- Ten braided lines, 0.8 mm, two to a digit, leave a turning wrist and must pass over a servo that lies in their way.
- Datum: wrist bolt on the roll axis; x to the fingers, y to the thumb, z to the palm side.
- Lines come from a 6 mm throat on the axis at x = −22, about 2.5 mm above it. They go on to five duct mouths at x = −63, z = 12.4 and 15.4, 4 mm apart.
- Servo: flange face x = −52.5; case to x = −45, z ±10, y up to 7.9. Two flange holes at y = 11.65, z = ±5 take 2.9 mm screws, which must hold the servo as well.
- Room: x up to −39, y −11 to 18, z −10.5 to 14.5.
- Each closing line pulls with up to 108 N.
- The guide must come out without unthreading a line.
- Warm servo beside it. 20 a year.

The lines climb at about 25° and must level out over the case. I give them a saddle of 12 mm radius with its crest at z = 11.2. At the front face its slope is also 25°, so a line meets no corner on the saddle itself. At 108 N a line presses on it with up to 2 × 108 × sin 12.5° = 47 N. Only 1.1 mm of plastic lies under the crest, but the case is 0.1 mm below and backs it.

Five lanes, 1.8 mm wide, take two lines each side by side. They fan from a 2.7 mm pitch toward 3.2 mm, on the way to the ducts. They are open on top, so the lines lift out. If the lanes' walls ended in square edges, the outer lines would meet a corner there: they come from the throat at about 11° sideways, and their lanes run at 4.6°. At 108 N such a line presses on the wall's end with 2 × 108 × sin 3.2° = 12 N, and would saw into a square edge. At the rear the lines turn again, toward the ducts. So both walls of each lane flare at both ends: over the last 1.5 mm they curve away from the lines on a radius of 6 mm, by 14° in all. This takes 0.2 mm off each side of a wall, and leaves 0.5 of the 0.9 mm between two lanes at the front. Just breaking the edges would not do: in so slight a turn, a line would touch only 0.04 mm of a 0.4 mm round.

The foot stands on the flange beside the case, and both screws pass through 5 mm of it into the servo's seat.

It is a solid ABS print for the warmth, lying on its front face in 0.1 mm layers for a smooth saddle.

The part in CadQuery (millimetres):

```python
"""Wrist guide. A round saddle that leads the lines from the wheel's throat over the wrist servo. Its five lanes fan out and are open, so it is changed without unthreading."""

import math
import cadquery as cq

FAR = 400  # past every piece
CLEAR = 3.2

DIGITS = ("Thumb", "Index", "Middle", "Ring", "Little")
COMB_PITCH = 3.2
NEAR_PITCH = 2.7  # of the guide's lanes, at their ends toward the throat
MODULE, PINION_TEETH, WHEEL_TEETH = 1.5, 10, 20  # 2:1, for a quarter turn of the hand
PINION_Y = -MODULE * (PINION_TEETH + WHEEL_TEETH) / 2
WRIST_SERVO_X = -55  # underside of its flange
SADDLE_X, SADDLE_Z, SADDLE_R, GUIDE_FRONT, GUIDE_TOP, LANE_W = -45, 11.2, 12, -40, 14, 1.8  # crest of the wrist guide
FLARE_L, FLARE_R = 1.5, 6  # at both ends of a lane, where its walls curve away from the lines
SERVO_L = 40.5
SERVO_W = 20
SERVO_ABOVE = 10
SERVO_OFFSET = 10.15
FLANGE_T = 2.5
HOLES_L = 48
HOLES_W = 10
GUIDE_SEAT = 5  # under the heads of the two screws that hold guide and servo


def block(xs, ys, zs):
    size = [b - a for a, b in (xs, ys, zs)]
    return cq.Workplane("XY", origin=(xs[0], ys[0], zs[0])).box(*size, centered=False)


def lane_y(digit, pitch=COMB_PITCH):
    """The middle of a digit's lane, for the lanes' pitch at one end."""
    return (DIGITS.index("Middle") - DIGITS.index(digit)) * pitch


foot, top, edge = WRIST_SERVO_X + FLANGE_T, WRIST_SERVO_X + SERVO_ABOVE, SERVO_W / 2 + 0.1
case_end = PINION_Y + SERVO_L / 2 + SERVO_OFFSET + 0.2
holes_y = PINION_Y + HOLES_L / 2 + SERVO_OFFSET

guide = block((foot, GUIDE_FRONT), (-10, 17.2), (-9.5, GUIDE_TOP))
guide = guide.cut(block((foot - 1, top + 0.1), (-FAR, case_end), (-FAR, edge)))

lane = (
    cq.Workplane("XZ")
    .moveTo(foot - 1, SADDLE_Z)
    .lineTo(SADDLE_X, SADDLE_Z)
    .tangentArcPoint((SADDLE_R, -SADDLE_R))
    .lineTo(SADDLE_X + SADDLE_R, 2 * GUIDE_TOP)
    .lineTo(foot - 1, 2 * GUIDE_TOP)
    .close()
    .extrude(LANE_W, both=True)
)
# a lane from above, between two walls with round ends
above = cq.Workplane("XY", origin=((foot + GUIDE_FRONT) / 2, 0, 0))
walls = (
    above.pushPoints([(0, hand * (LANE_W / 2 + FLARE_R)) for hand in (1, -1)])
    .slot2D(GUIDE_FRONT - foot - 2 * FLARE_L + 2 * FLARE_R, 2 * FLARE_R)
    .extrude(FAR)
)
flared = above.rect(GUIDE_FRONT - foot + 1, 2 * LANE_W).extrude(FAR).cut(walls)
lane = lane.intersect(flared)

for digit in DIGITS:
    near = lane_y(digit, NEAR_PITCH)
    fan = math.degrees(math.atan2(near - lane_y(digit), GUIDE_FRONT - foot))
    guide = guide.cut(lane.rotate((GUIDE_FRONT, 0, 0), (GUIDE_FRONT, 0, 1), fan).translate((0, near, 0)))

result = (
    guide.copyWorkplane(cq.Workplane("YZ", origin=(GUIDE_FRONT, holes_y, 0)))
    .pushPoints([(0, hand * HOLES_W / 2) for hand in (1, -1)])
    .cboreHole(CLEAR, 6, GUIDE_FRONT - foot - GUIDE_SEAT)
)
```
